A toy's drive has two gear trains, and one double gear should serve at all three middle places of each. That makes 300,000 a year.

It runs free on a fixed 2 mm steel pin. It is driven by a 12-tooth pinion at 11.5 mm centres. It drives a 34-tooth wheel at 11.5 mm, or in the last place a 42-tooth one at 13.5 mm. All have module 0.5 and 20° teeth; the driving pinion is shifted by +0.3, the driven wheels by −0.3. Along the pin, take the middle of the driven mesh as datum. The driving mesh is 3.2 mm inward and 2.5 mm wide. Bosses stand 1.4 mm outward and 5.3 mm inward.

The place next to the motor turns at 4,400 rpm. The last one puts 9 N on a tooth for up to a second at a stall. The case is closed but not sealed.

The centres fix the teeth. 11.5 mm at module 0.5 makes 46 teeth in a pair, so the wheel has 34 beside a pinion of 12. The small end needs 12 for both of its partners. Twelve teeth at 20° would be undercut, so the pinion is shifted by +0.3 and the wheel by −0.3, which keeps the standard centres.

The wheel is 2.5 mm wide and the pinion 3.9 mm, so the next wheel lies fully within it with 0.7 mm to spare on both sides. Together they are 6.4 mm long in 6.7 mm of room.

At a stall, the pinion's root sees about 9 / (2.5 × 0.5 × 0.3) = 24 MPa, taking a form factor of 0.3. PA6 bears that for a second, and it runs well on steel. The bore is 2.1 mm, with lead-ins.

It is injection moulded, parted between wheel and pinion, with a pin gate on the wheel's face, away from the teeth.

The model, in build123d:

```python
"""Compound gear. z points outward along the pin; z = 0 is where wheel and pinion meet, 1.25 mm inward of the middle of the driven mesh."""

import math
from functools import cache, partial
from build123d import *

U = 8
DRAFT = 0.6
SLOPE = math.tan(math.radians(DRAFT))
LEAD = 0.3  # lead-in at each mouth of the bore
MODULE = 0.5
PINION_TEETH = 12
WHEEL_TEETH = 34
SHIFT = 0.3
BACKLASH = 0.14
GEAR_FACE = 2.5
PINION_FACE = 3.9
GEAR_PIN_D = 2
X, Y, Z = Vector(1, 0, 0), Vector(0, 1, 0), Vector(0, 0, 1)


def at(point, z=Z, x=None):
    """A place: its origin, and the ways of its z and x axes."""
    return Plane(point, x_dir=(Y if abs(z.X) > 0.9 else X) if x is None else x, z_dir=z).location


def both_ways(half):
    with BuildPart() as p:
        add(half)
        mirror(about=Plane.XY)
    return p.part


def outline(*corners):
    """A polygon; a third number rounds that corner."""
    area = sum(a[0] * b[1] - a[1] * b[0] for a, b in zip(corners, corners[1:] + corners[:1]))
    with BuildSketch() as s:
        Polygon(*[c[:2] for c in corners[:: 1 if area > 0 else -1]], align=None)
        for c in corners:
            if len(c) > 2:
                fillet(s.vertices().sort_by_distance((c[0], c[1], 0))[0], c[2])
    return s.sketch


def turned(*profile):
    """A profile of (radius, z) revolved about z."""
    with BuildPart() as p:
        revolve(Plane.XZ * outline(*profile), Axis.Z)
    return p.part


@cache
def round_core(d, reach):
    """A round hole, d across at z = 0 and opening upward."""
    return turned((0, 0), (d / 2, 0), (d / 2 + SLOPE * reach, reach), (0, reach))


def lead_in(d, size=LEAD):
    """The chamfer at the mouth of a hole that runs up from z = 0."""
    return turned((0, 0), (d / 2 + size, 0), (d / 2 - 0.1, size + 0.1), (0, size + 0.1))


def put_on(shape, *places, mode=Mode.ADD):
    with Locations(*places or [(0, 0, 0)]):
        add(shape, mode=mode)


cut = partial(put_on, mode=Mode.SUBTRACT)


def spur(teeth, shift):
    """Involute teeth of 20 degrees, each flank one arc; a tooth points along x."""
    pitch, pressure = MODULE * teeth / 2, math.radians(20)
    base, tip, root = pitch * math.cos(pressure), pitch + MODULE * (1 + shift), pitch - MODULE * (1.25 - shift)
    involute = lambda r: math.tan(math.acos(base / r)) - math.acos(base / r)
    half = (MODULE * (math.pi / 2 + 2 * shift * math.tan(pressure)) - BACKLASH / 2) / (2 * pitch) + involute(pitch)
    start = max(base, root + 0.1)

    def flank(r, k, side):
        a = 2 * math.pi * k / teeth + side * (half - involute(max(r, start)))
        return r * math.cos(a), r * math.sin(a)

    with BuildSketch() as s:
        with BuildLine():
            for k in range(teeth):
                for side in (-1, 1):
                    ThreePointArc(*[flank(r, k, side) for r in (start, (start + tip) / 2, tip)])
                Line(flank(tip, k, -1), flank(tip, k, 1))
                Polyline(flank(start, k, 1), flank(root, k, 1), flank(root, k + 1, -1), flank(start, k + 1, -1))
        make_face()
    return s.sketch


with BuildPart() as p:
    extrude(spur(WHEEL_TEETH, -SHIFT), GEAR_FACE)
    extrude(spur(PINION_TEETH, SHIFT), -PINION_FACE)
    cut(both_ways(round_core(GEAR_PIN_D + 0.1, U)))
    cut(lead_in(GEAR_PIN_D + 0.16), (0, 0, -PINION_FACE), at((0, 0, GEAR_FACE), -Z))

result = p.part
```
